Join a drone's leg to its skid so that the depot can take either tube out with a hex key.

The skid is a 16 mm tube with 2 mm wall; it runs through, level, 16 mm above the ground. The leg is an 18 mm tube with 1.5 mm wall. It stands square to the skid, leans 18 degrees inward from upright, and can be cut to any length. The two axes cross. Along the skid, a foam sleeve begins 12 mm outboard of the leg's axis.

A hard landing sends 180 N up through the joint. The craft is dragged over stubble and set down in mud, so nothing may touch the ground before the foam does.

800 a year.

Both tubes have to come out again, so each gets its own slit grip with an M3 pinch screw. The body is milled from 6061-T6: a ring for the skid, with a stem square to it for the leg.

The ring's radius is 11.5 mm, so it ends 4.5 mm above the ground. It is 23 mm long, which just clears the foam. Its lug points to one side, away from the ground.

The leg goes 24 mm into the stem and stops on a floor, 1.4 mm thick at its thinnest, above the skid's bore. Landing load thus passes from tube to tube by contact and not by friction. The stem's wall is 1.9 mm. A 63 mm disc cutter slits it 16 mm down, which lets the wall close on the leg and leaves its foot whole. The cutter's axis is 36 mm from the leg's and level with the stem's mouth. So the cutter clears the ring's lug by over 1 mm, and 16 mm between its axis and the stem's lug leave room for the arbor's flanges. A 40 mm cutter with its axis 25 mm from the leg's would cut as deep, but that is only 5 mm beyond the end of the stem's lug, and its bore alone is 10 mm wide, so the flanges would hit the lug.

Both bores have 0.15 mm of play and a small lead-in, so the tubes slide in by hand.

The model, in build123d:

```python
"""Skid tee. The origin is where the two axes cross, 16 mm above the ground. Z runs up the leg, so on the craft it leans 18 degrees inward; X, with the lugs, points outward."""

from build123d import *

M3 = 3
M3_CLEAR = 3.4
LEAD_IN = 0.5
SOCKET_PLAY = 0.15  # drawn tube is within 0.1; the pinch screws close the rest
COLLAR_WALL = 2
LUG_W, LUG_L, LUG_SCREW, LUG_END = 11, 8, 4.5, 8.5
LUG_ROOT = 5.2
LEG_D = 18
BRACE_D = 16
TEE_FLOOR, TEE_DEPTH, TEE_SLIT = 1.5, 24, 1.5
SAW_D, SAW_OFF = 63, 27  # so far out, the arbor's flanges pass the stem's lug
DOWN = (0, 0, -1)


def facing(point, z, x=None):
    """A place at point whose Z points along z."""
    return Location(Plane(point, x_dir=x, z_dir=z))


def tee_radius(through, stem):
    return max(through / 2 + COLLAR_WALL, tee_side(stem))


def tee_side(stem):
    return stem / 2 + COLLAR_WALL + 0.5


def tee_seat(through):
    return through / 2 + TEE_FLOOR


def turning(profile):
    """A body of revolution about Z through (radius, height) points."""
    with BuildPart() as body:
        with BuildSketch(Plane.XZ):
            Polygon(*profile, align=None)
        revolve(axis=Axis.Z)
    return body.part


def collar(radius):
    """Section of a pinch collar, with its lug toward +X."""
    with BuildSketch() as section:
        Circle(radius)
        Rectangle(radius + LUG_END, LUG_W, align=(Align.MIN, Align.CENTER))
        fillet(section.vertices().filter_by(lambda v: 0 < v.X < radius and abs(v.Y) > 1), LUG_ROOT)
        fillet(section.vertices().group_by(Axis.X)[-1], 1.5)
    return section.sketch


def bore(d, depth):
    """The room of a socket whose mouth is at z = 0, with its lead-in."""
    r = (d + SOCKET_PLAY) / 2
    return turning([(0, 0), (0, -depth), (r, -depth), (r, -LEAD_IN), (r + LEAD_IN, 0)])


def pinch_hole(reach=LUG_W):
    """The room of a pinch screw along Z: clear above the slit, tapped M3 below it."""
    return turning([(0, reach), (0, -reach), (M3 / 2, -reach), (M3 / 2, 0), (M3_CLEAR / 2, 0), (M3_CLEAR / 2, reach)])


def tee_screws(through, stem):
    """The middles of a tee's two pinch screws: at the ring, and at the stem."""
    x = tee_radius(through, stem) + LUG_SCREW
    return facing((x, 0, 0), DOWN), facing((x, 0, tee_seat(through) + TEE_DEPTH - LUG_L / 2), (0, 1, 0))


def tee(through, stem):
    """One tube runs through along Y, the other ends in the stem on +Z; both are slit and pinched on +X."""
    radius, top = tee_radius(through, stem), tee_seat(through) + TEE_DEPTH
    shoulder, stem_r = radius + 1, stem / 2 + COLLAR_WALL
    with BuildPart() as body:
        with BuildSketch(Plane.XZ) as side:
            add(collar(radius))
            Rectangle(2 * radius, top, align=(Align.CENTER, Align.MIN))
            with Locations((0, top)):
                Rectangle(radius + LUG_END, LUG_L, align=(Align.MIN, Align.MAX))
            with Locations((radius, LUG_W / 2)):
                Rectangle(LUG_ROOT, top - LUG_L - LUG_W / 2, align=Align.MIN)
                RectangleRounded(4 * LUG_ROOT, top - LUG_L - LUG_W / 2, LUG_ROOT, align=Align.MIN, mode=Mode.SUBTRACT)
        extrude(amount=tee_side(stem), both=True)
        with BuildSketch(Plane.XY.offset(shoulder)):
            Rectangle(top * 2, top * 2)
            add(collar(stem_r), mode=Mode.SUBTRACT)
            Rectangle(top, LUG_W, align=(Align.MIN, Align.CENTER), mode=Mode.SUBTRACT)
        extrude(amount=top, mode=Mode.SUBTRACT)
        for s in (1, -1):
            add(bore(through, stem_r + 1).moved(facing((0, s * tee_side(stem), 0), (0, s, 0))), mode=Mode.SUBTRACT)
        add(bore(stem, TEE_DEPTH).moved(Pos(0, 0, top)), mode=Mode.SUBTRACT)
        Box(top, top, TEE_SLIT, align=(Align.MIN, Align.CENTER, Align.CENTER), mode=Mode.SUBTRACT)
        with Locations((stem / 2 + SAW_OFF, 0, top)):
            Cylinder(SAW_D / 2, TEE_SLIT, rotation=(90, 0, 0), mode=Mode.SUBTRACT)
        for place in tee_screws(through, stem):
            add(pinch_hole().moved(place), mode=Mode.SUBTRACT)
    return body.part


SKID_TEE = (BRACE_D, LEG_D)

result = tee(*SKID_TEE)
```
